Job: clamp a customer's M8 inductive switch to the end of a gripper body, so that it can be pushed down to its stop and held there.

The seat is the floor of a shallow pocket, 26.6 mm wide and 11.8 mm high. From the middle of that floor, two M3 threads lie 6.5 mm to either side. The switch, 8 mm in diameter, stands upright on the centre line with its axis 5 mm out from the floor. Nothing may stand out more than 14 mm. The threads are 5.1 mm deep.

The switch weighs little, but the arm shakes it. Fitting or changing one should need a single hex key and no loose parts. Dry air, 5 to 50 °C. We use 6,000 a year.

One of the two screws that hold the bracket can also do the clamping. The block is 20 x 11 x 10 mm with an 8 mm bore for the switch. A slit, 0.6 mm wide, runs from the bore out through one side only. The screw on that side crosses the slit and draws the bore shut on the switch; the other clamps through solid plastic and keeps the bracket in place while a switch is changed.

At 6,000 a year a small mould pays. PA6-GF30 is stiff enough to hold the screws' force and still gives at the slit. The block leaves its mould away from the seat, with 0.5° of draft, and a slide forms the cross bore. The bore is then reamed to size and the slit sawn.

Screw holes are 3.3 mm and leave 0.85 mm of wall to the bore. Countersinks of 6.7 mm sink the heads, and M3 x 14 screws reach about 4 mm into the threads.

The model, in build123d:

```python
"""Sensor bracket. The screw across the slit draws the reamed bore onto an M8 switch; the other one clamps through solid plastic."""

from build123d import *

SIDES = (1, -1)
BLOCK_LENGTH = 52
SWITCH_X = 29
SWITCH_D = 8
POCKET_DEPTH = 2
BRACKET_X = BLOCK_LENGTH / 2 - POCKET_DEPTH
BRACKET_LENGTH, BRACKET_WIDTH, BRACKET_HEIGHT = 10, 20, 11
BRACKET_R, BRACKET_FRONT_R, BRACKET_DRAFT, SLIT = 0.6, 0.4, 0.5, 0.6
BRACKET_SCREW_Y, BRACKET_HOLE_D, BRACKET_SINK_D = 6.5, 3.3, 6.7


def bracket_block():
    """Built along z, the way it leaves its mould."""
    with BuildPart() as bracket:
        with BuildSketch():
            RectangleRounded(BRACKET_HEIGHT, BRACKET_WIDTH, BRACKET_R)
        extrude(amount=BRACKET_LENGTH, taper=BRACKET_DRAFT)
        fillet(bracket.edges().group_by(Axis.Z)[-1], BRACKET_FRONT_R)
        with Locations(*[(0, side * BRACKET_SCREW_Y, BRACKET_LENGTH) for side in SIDES]):
            CounterSinkHole(BRACKET_HOLE_D / 2, BRACKET_SINK_D / 2, counter_sink_angle=90)
    return bracket.part


block = bracket_block()
with BuildPart() as bracket:
    add(block)
    with BuildSketch(Plane.YZ):
        with Locations((0, SWITCH_X - BRACKET_X)):
            Circle(SWITCH_D / 2)
            Rectangle(BRACKET_WIDTH, SLIT, align=(Align.MAX, Align.CENTER))
    extrude(amount=BRACKET_HEIGHT, both=True, mode=Mode.SUBTRACT)

result = bracket.part
```
